Three upright rods guide the lifting carrier of a shelf-carrying robot and take its side loads.

- Each runs in two linear ball bushes of 20 mm bore, fixed in a column. Together with the gap between them they take up 137 mm of height.
- With the lift down, the carrier's underside is 6 mm above the upper bush.
- The carrier rises 60 mm. It has a hole for an M8 screw from above.
- Under the lower bush is a ledge 4.5 mm thick. A stop washer, 9.5 mm thick with an 8.4 mm hole, hangs from the rod's foot and must meet the ledge 0.5 mm past the stroke.
- Side load at the carrier: up to 1 kN a rod. Pull at the stop: up to 7 kN.
- 900 a year, maintenance-free.

Balls run directly on this part, so it has to be hard and ground. Hardened shafting comes that way; it is cut, faced and tapped. At 19.98 mm it slides in the 20 mm bushes with little play.

The length adds up from the neighbours: 6 + 137 + 4.5 + 60 + 0.5 = 208 mm.

Fully raised, the carrier stands 66 mm above the upper bush. 1 kN there bends the rod with 66 N m, or 84 MPa on 785 mm³.

Each end has an M8 thread 15 mm deep, one for the carrier and one for the stop washer. The 7 kN pull at the stop is well within an M8 screw. The ends are chamfered 1 mm, so that the rod enters the bushes without pushing out balls or cutting seals.

The model, in CadQuery:

```python
"""Lift rod."""

import cadquery as cq

BUFFER_T = 6  # rubber sheet
ROD_D = 20
ROD_FIT = 0.02
BUSH_L = 80
STROKE = 60
LOWER_BUSH_L = 42
BUSH_SPACER = (31.75, 25.4, 15)
GUIDE_L = BUSH_L + BUSH_SPACER[2] + LOWER_BUSH_L
STOP_LEDGE, OVERRUN = 4.5, 0.5  # the column's ledge carries the lower bush; the stop washer meets its underside so far past the stroke
LIFT_ROD_L = BUFFER_T + GUIDE_L + STOP_LEDGE + OVERRUN + STROKE
PITCH = {3: 0.5, 4: 0.7, 5: 0.8, 6: 1, 8: 1.25, 10: 1.5}


def tapped(size, depth):
    """A blind thread has four pitches of core hole and the drill's point below it."""
    r = size / 2
    core, run = r - PITCH[size] / 2, 4 * PITCH[size]
    return (
        cq.Workplane("XZ")
        .polyline([
            (0, 0),
            (r, 0),
            (r, depth),
            (core, depth),
            (core, depth + run),
            (0, depth + run + 0.6 * core),
        ])
        .close()
        .revolve(360, (0, 0), (0, 1))
    )


ROD_THREAD = 15

d = ROD_D - ROD_FIT
length = LIFT_ROD_L

thread = tapped(8, ROD_THREAD)

bar = (
    cq.Workplane("XY")
    .circle(d / 2)
    .extrude(length)
    .faces("<Z or >Z")
    .edges()
    .chamfer(1)
    .cut(thread.mirror("XY").translate((0, 0, length)))
    .cut(thread)
)

result = bar
```
